This shaft is the hinge of a prosthetic knee: it stays fixed in the knee head and turns through 135° in two bearings. All positions are from the leg's mid-plane. The head holds it in a reamed 12 mm bore, from 10 to 22.9 mm on each side. Between these lies a stem with a 12.3 mm clearance hole, where an M5 set screw comes down at the mid-plane, its axis 2 mm behind the shaft's, and must lock it. PTFE-lined bushes of 12 mm bore carry it from 25 to 32 mm on each side, and covers close the space at 33.3 mm. The knee's brake loads the head with up to 10.6 kN, shared equally by the bushes. Sweat and rain can reach it. The yearly need is 200, each to last three million strides.

Each bush pushes with 5.3 kN at 28.5 mm, which is 5.6 mm outside the head, so the shaft bends under 30 Nm there. I turn it from 420 stainless, harden it to 50 HRC and grind it to 11.98 mm, because it runs on a thin PTFE lining that a rough or soft surface would wear.

A 6 mm hole runs right through. It takes out a quarter of the metal but only 6% of the bending strength, and the stress is 30 Nm over 158 mm³, or 190 MPa. At the middle a neck 6 mm long and 11 mm across takes the set screw. Its shoulders keep the shaft from sliding out, and any mark from the screw stays below the ground diameter, so the shaft can still be withdrawn. If the bores load it at their middles, 64 Nm reaches the neck: 540 MPa, under half its yield. Sharp inner corners would more than double that stress, to over 1,080 MPa, and steel this hard can crack there well before three million strides. So each corner has a 2 mm radius, running from the neck's floor up to the shoulder: that holds the peak to about 760 MPa, and still leaves room for the screw. If every stride brings the full load and lets it go, the stress there swings 380 MPa to either side of a 380 MPa mean. Left as turned, the neck would bear a swing of only about 340 MPa, so I polish it after hardening. Polished steel this hard has a tensile strength of 1,700 MPa and bears a swing of 700 MPa about zero, so about that mean it bears 700 × (1 − 380/1,700), or 540 MPa, which leaves 30% for what sweat may take. The chamfered ends enter the bushes without scraping them.

CAD program (build123d, mm):

```python
"""Knee shaft."""

from collections import namedtuple
from build123d import *

Bow = namedtuple("Bow", "u v r")  # in an outline: an arc to this point, clockwise if r is positive
RUN_OUT = 2  # pitches of core hole under a thread
DRILL_POINT, JIG_POINT = 0.18, 0.3  # of the diameter: carbide, and the twist drill of a jig
SHAFT_HALF = 33
SHAFT_NECK = 11
NECK_FILLET = 2  # sharp corners would crack; the neck is polished after hardening
NECK_STEP = 5.99 - SHAFT_NECK / 2
NECK_RUN = (2 * NECK_FILLET * NECK_STEP - NECK_STEP**2) ** 0.5  # how far each fillet reaches along the neck
KNEE_SHAFT = [(3, -SHAFT_HALF), (5.4, -SHAFT_HALF), (5.99, 1 - SHAFT_HALF), (5.99, -3), Bow(SHAFT_NECK / 2, NECK_RUN - 3, NECK_FILLET), (SHAFT_NECK / 2, 3 - NECK_RUN), Bow(5.99, 3, NECK_FILLET), (5.99, SHAFT_HALF - 1), (5.4, SHAFT_HALF), (3, SHAFT_HALF)]


def outline(points, plane=Plane.XY):
    """A closed sketch through corners (u, v), rounded corners (u, v, r), bows, and lists that a smooth curve passes."""
    def end(p):
        return (p[-1] if isinstance(p, list) else p)[:2]

    with BuildSketch(plane) as sketch:
        with BuildLine():
            for before, p in zip([points[-1], *points], points):
                if isinstance(p, list):
                    Spline(end(before), *p)
                elif isinstance(p, Bow):
                    RadiusArc(end(before), end(p), p.r)
                else:
                    Line(end(before), end(p))
        make_face()
        for p in points:
            if type(p) is tuple and len(p) == 3:
                fillet(sketch.vertices().sort_by_distance((*p[:2], 0))[0], p[2])
    return sketch.sketch


def turned(profile, mode=Mode.ADD):
    return revolve(outline(profile, Plane.XZ), Axis.Z, mode=mode)


def bores(holes):
    for h in holes:
        r, core, floor = h.d / 2, (h.d - h.pitch) / 2, h.depth + RUN_OUT * h.pitch
        mouth = [(h.sink / 2, 0), (r, h.sink / 2 - r)] if h.sink else [(r, 0)]
        run_out = [(core, h.depth), (core, floor)] if h.pitch else []
        section = Plane(h.at, z_dir=h.along)
        section = Plane(h.at, section.x_dir, -section.y_dir)
        tip = floor + 2 * core * {"point": DRILL_POINT, "jig": JIG_POINT}.get(h.end, 0)
        revolve(outline([(0, 0), *mouth, (r, h.depth), *run_out, (0, tip)], section), Axis(h.at, h.along), mode=Mode.SUBTRACT)


profile = KNEE_SHAFT
holes = ()

with BuildPart() as piece:
    turned(profile)
    bores(holes)

result = piece.part
```
